- Connects two ball joints in a rover's levelling linkage, and sets the deck's level at assembly.
- Ball centres: 86 mm apart when level.
- Rod ends at both sides: female M4, right-hand, thread 12 mm deep, 24 mm from ball centre to mouth. Each is locked by a nut 3.2 mm thick.
- Load: 500 N, push or pull.
- Exposed to mud and water. Twenty a year.

Between the mouths of the two rod ends there are 86 − 48 = 38 mm. I give each side 5.5 mm of free thread, enough for the jam nut and some adjustment, which leaves a plain body of 27 mm.

The M4 ends are 14 mm long, so 8.5 mm lies inside each rod end: two diameters of grip, with 3.5 mm of thread still free beyond it. Load on the thread's 8.8 mm² is 57 MPa, modest for 303 stainless.

The body stays at the bar's own 6.35 mm, so only the ends are turned and threaded. Its shoulders are chamfered. Both threads are right-hand, so length is set by turning a rod end while its ball is unbolted; half a turn moves it 0.35 mm. The rod is blackened.

The model, in CadQuery:

```python
"""Link rod."""

import cadquery as cq

ROCKER_PIVOT = (-8, 202)  # under the deck
LEAD_IN = 0.5
BAR_Y = 78
ROD_END_L = 24
LINK_L = BAR_Y - ROCKER_PIVOT[0]
ROD_D, ROD_STUD, ROD_FREE = 6.35, 14, 5.5  # ROD_FREE: thread left outside each rod end for the jam nut
ROD_BODY = LINK_L - 2 * (ROD_END_L + ROD_FREE)


def turned(*profile):
    """A round piece from its half section, given as (diameter, z)."""
    return (
        cq.Workplane("XZ")
        .polyline([(d / 2, z) for d, z in profile])
        .close()
        .revolve(360, (0, 0, 0), (0, 1, 0))
    )


end = ROD_BODY / 2 + ROD_STUD
half = [(0, end), (3, end), (4, end - LEAD_IN), (4, ROD_BODY / 2), (ROD_D - 2 * LEAD_IN, ROD_BODY / 2), (ROD_D, ROD_BODY / 2 - LEAD_IN)]  # M4 ends

result = turned(*half, *[(d, -z) for d, z in reversed(half)])
```
